- Four finger servos with their drums are dropped into a robot's palm from above. One part must keep them all down, in the left hand and in the right.
- Datum: middle of the palm's top face; x toward the back of the hand, y along the knuckles.
- Shafts lie 16 mm deep, and the servos' upper ends 7 mm deep. Two servos are at x = -16, faces at y = ±23.2, shafts pointing outward. Two are at x = 6, faces at y = ±16.8, shafts pointing inward.
- Bearings 12 mm across sit on each shaft, 1.0 to 12.6 mm from the servo's face, in a trough 12.1 mm wide and open upward.
- The recess above the servos spans x -26.2 to 6 over y ±35, and x -4.2 to 16.2 over y ±39.5. A way for the leads opens from it to x = 24 over y ±34.
- A flat metal bracket is screwed over the palm at depth 0.
- Leads leave the servos' tops 21 mm behind their faces, arch 4.6 mm high and run toward +x.
- The tendons pull downward, so only shaking lifts anything.
- 40 a year.

The bracket already presses on the palm, so the keeper needs no screws of its own. It is a plate 1.2 mm thick, level with the palm's top and 0.3 mm smaller than the recess all round. Under it 5.8 mm stays free, enough for the leads' 4.6 mm arch.

Four saddles hang from the plate into the troughs. They are 11.6 mm wide and hollowed to 12.2 mm, so as drawn they stop 0.1 mm short of the bearings. Beside each saddle a leg 6 mm wide ends 0.1 mm above the servo. It reaches only 10 mm back from the servo's face, well before the lead.

Sintering can stray by 0.3 mm, in the palm as in the keeper, and that is more than these gaps. The bracket would then squeeze a long foot onto its bearing or servo. So lay each keeper in its palm, on the seated servos, before the bracket goes on, and file down any foot that holds the plate above the palm's top.

Eight feet at set heights under one thin plate would take long milling. Sintered in PA12 they come in one piece, and the load is only a few shaken servos. The shape is its own mirror image about y = 0, so one form serves both hands.

The model, in build123d:

```python
"""Winch keeper. The origin lies 34 mm above the middle of the palm's top face; z points up."""

import math
from functools import cache
from build123d import *

PALM_FRONT = -38
PALM_BACK = 50
PALM_TOP = -34
FINGERS_Y = (-24, -4, 16, 36)
TENDON = 1
DIGIT_MOTOR = (34, 20, 23)
DIGIT_AXIS = 9
SPOOL_D, SPOOL_WIDE, SPOOL_FLANGE, SPOOL_BEARING, SPOOL_AT = 5, 3, (9, 0.8), (8, 12, 3.5), 6.8  # the drum's middle lies 6.8 from the servo, between two ball bearings MR128
WINCH_Z, WINCHES = -50, ((-16, -1), (6, 1), (6, -1), (-16, 1))  # x, and the way that the shaft points along y: each drum lies in its finger's plane
X, Y, Z = Vector(1, 0, 0), Vector(0, 1, 0), Vector(0, 0, 1)
SKETCH_PLANES = {"x": (Plane.YZ, X), "y": (Plane.XZ, Y), "z": (Plane.XY, Z)}


def frame(origin, z, x):
    return Plane(origin, x_dir=x, z_dir=z).location


def point(place, *p):
    return (place * Pos(*p)).position


def direction(place, v):
    return point(place, Vector(v)) - place.position


def face_of(runs):
    """A face from (start, middle, end) arcs, joined by straight lines."""
    edges = []
    for (a, middle, b), following in zip(runs, runs[1:] + runs[:1]):
        if (a - b).length > 1e-6:
            edges.append(Edge.make_three_point_arc(a, middle, b))
        if (following[0] - b).length > 1e-6:
            edges.append(Edge.make_line(b, following[0]))
    face = Face(Wire(edges))
    return Sketch([face if face.normal_at().Z > 0 else -face])


def outline(*corners):
    """A polygon of (x, y) or (x, y, radius) corners."""
    spots, runs = [Vector(*c[:2]) for c in corners], []
    for k, c in enumerate(corners):
        p, r = spots[k], c[2] if len(c) > 2 else 0
        u, v = (spots[k - 1] - p).normalized(), (spots[(k + 1) % len(spots)] - p).normalized()
        half = math.acos(max(-1, u.dot(v))) / 2
        runs.append((p + u * (r / math.tan(half)), p + (u + v).normalized() * (r / math.sin(half) - r), p + v * (r / math.tan(half))) if r else (p, p, p))
    return face_of(runs)


def rect(x0, x1, y0, y1, r=0):
    return outline((x0, y0, r), (x1, y0, r), (x1, y1, r), (x0, y1, r))


def disc(d, x=0, y=0):
    with BuildSketch() as sketch:
        with Locations((x, y)):
            Circle(d / 2)
    return sketch.sketch


def pad(axis, a, b, sketch, mode=Mode.ADD, at=Location()):
    """Extrudes a sketch along an axis from a to b. Its coordinates are the other two, in the order x, y, z."""
    plane, way = SKETCH_PLANES[axis]
    return extrude(at * Pos(way * min(a, b)) * plane.location * sketch, abs(b - a), dir=direction(at, way), mode=mode)


PALM_MIDDLE = Pos(0, (PALM_FRONT + PALM_BACK) / 2, 0)
SPOOL_R = (SPOOL_D + TENDON) / 2  # of the tendon on the drum
SPOOL_BODY = SPOOL_WIDE / 2 + SPOOL_FLANGE[1]  # from the drum's middle to each bearing
SPOOL_END = SPOOL_AT + SPOOL_BODY + SPOOL_BEARING[2]


def winch_keeper(at, top):
    """It fills the trough above the bearings."""
    half = SPOOL_BEARING[1] / 2 - 0.2
    pad("z", 0.5, SPOOL_END, rect(4, top, -half, half) - disc(SPOOL_BEARING[1] + 0.2), at=at)


def finger_winches():
    """For each finger: the frame of its winch, and where the tendon leaves the drum."""
    for y, (x, way) in zip(FINGERS_Y, WINCHES):
        yield frame((x, y - way * SPOOL_AT, WINCH_Z), Y * way, Z), Vector(x + (SPOOL_R if x < 0 else -SPOOL_R), y, WINCH_Z)


def tray_outline(less=0):
    """Above the servos, between the bracket's screws."""
    (near, _), (far, _), half = *WINCHES[:2], DIGIT_MOTOR[1] / 2 + 0.2 - less
    return rect(near - half, far, PALM_FRONT + 9 + less, PALM_BACK - 9 - less, 1) + rect(far - half, far + half, PALM_FRONT + 4.5 + less, PALM_BACK - 4.5 - less, 1)


@cache
def make_winch_keeper():
    """Under the palm's bracket it holds the four servos and their bearings down; the leads run between its legs."""
    middle, top = PALM_MIDDLE.inverse(), PALM_TOP - WINCH_Z - 0.5
    with BuildPart() as part:
        pad("z", PALM_TOP - 1.2, PALM_TOP, tray_outline(0.3), at=middle)
        for winch, _ in finger_winches():
            winch_keeper(middle * winch, top)
            pad("z", -10, 1, rect(DIGIT_AXIS + 0.1, top, -3, 3), at=middle * winch)
    return part.part


result = make_winch_keeper()
```
